- Holds at least 400 g of silica gel beads (about 0.7 kg per litre) on the floor of a heated cabinet, and is drawn out at the front for refilling.
- Two fixed guide bars on the floor, 6 mm high, run front to back. Their inner faces are 237 mm apart and their outer faces 249 mm. They should steer it straight.
- With the lowest shelf in use, its rails leave 248 mm between them from 13.9 mm above the floor upward, and the shelf's underside is 15.5 mm above the floor while it is empty. The shelf is acrylic, 4 mm thick and 320 mm deep, and carries up to 25 N.
- Depth available: 329 mm from the frame's front to the rear wall.
- Chamber air up to 70 °C. Washed in warm water with mild detergent; no corners that trap beads.
- Gripped by its front edge and pulled with about 1 N.
- 600 a year.

Height is the tight limit: 15.5 mm under the lowest shelf and 13.9 mm under its rails. The tray is 12.5 mm high, so capacity has to come from area. The well is 229 x 279 mm at its top and 10 mm deep, about 0.63 litre or 0.44 kg of gel.

A tray 15 mm high holds 0.55 kg but is too tall. Under 25 N spread evenly the lowest shelf sags about 1 mm in the middle (5 x 25 x 248³ / (384 x 3000 x 1707), with 3000 MPa for acrylic), and more when warm. Only 0.5 mm is free, so the shelf comes down on the rim. Its rim also stands 1.1 mm up between the rails with about 0.7 mm at each side, so it rubs on them before the guides, which allow 2 mm, can steer it. At 12.5 mm the rim passes 1.4 mm under the rails, and the guides alone steer the tray. Under the empty shelf 3 mm is free, three times the cold sag. Acrylic creeps under load in the heat, so the lowest shelf must still be tried with 25 N on it for a week at 70 °C, and the tray drawn out under it.

A 9 mm rim runs round the well and turns down in a skirt that ends 7.5 mm above the floor. It passes 1.5 mm over the guides, while the well runs between them with 1.8 mm at each side. The rim also gives fingers an edge to pull and stiffens the thin well. Outside, the tray measures 247 x 297 mm.

PBT-GF30 keeps its shape at 70 °C and takes up little water in washing. It is injection moulded with walls of about 2.5 mm. The well has 4° of draft and the skirt 2°, and corners of about 5 mm radius in the well and a 2 mm radius round its floor let beads pour out.

The model, in build123d:

```python
"""Tray."""

from build123d import *

TRAY_W = 247
TRAY_D = 297
TRAY_H = 12.5  # passes 1.4 under the lowest rails
TRAY_T = 2.5
TRAY_RIM = 9
TRAY_SKIRT = 5
TRAY_R = 14

with BuildPart() as tray:
    for inset, mode in ((0, Mode.ADD), (TRAY_T, Mode.SUBTRACT)):  # turned-down rim
        with BuildSketch(Plane.XY.offset(TRAY_H - TRAY_SKIRT)):
            RectangleRounded(TRAY_W - 2 * inset, TRAY_D - 2 * inset, TRAY_R - inset)
        extrude(amount=TRAY_SKIRT - inset, taper=2, mode=mode)
    for inset, top, mode in ((TRAY_RIM - TRAY_T, TRAY_H - TRAY_T, Mode.ADD), (TRAY_RIM, TRAY_H, Mode.SUBTRACT)):  # well
        with BuildPart(mode=mode) as well:
            with BuildSketch(Plane.XY.offset(top)):
                RectangleRounded(TRAY_W - 2 * inset, TRAY_D - 2 * inset, TRAY_R - inset)
            extrude(amount=TRAY_T - TRAY_H, taper=4)
            fillet(well.edges().group_by(Axis.Z)[0], TRAY_RIM + 2 - inset)
    fillet(tray.faces().sort_by(Axis.Z)[-1].edges(), 1.5)

result = tray.part
```
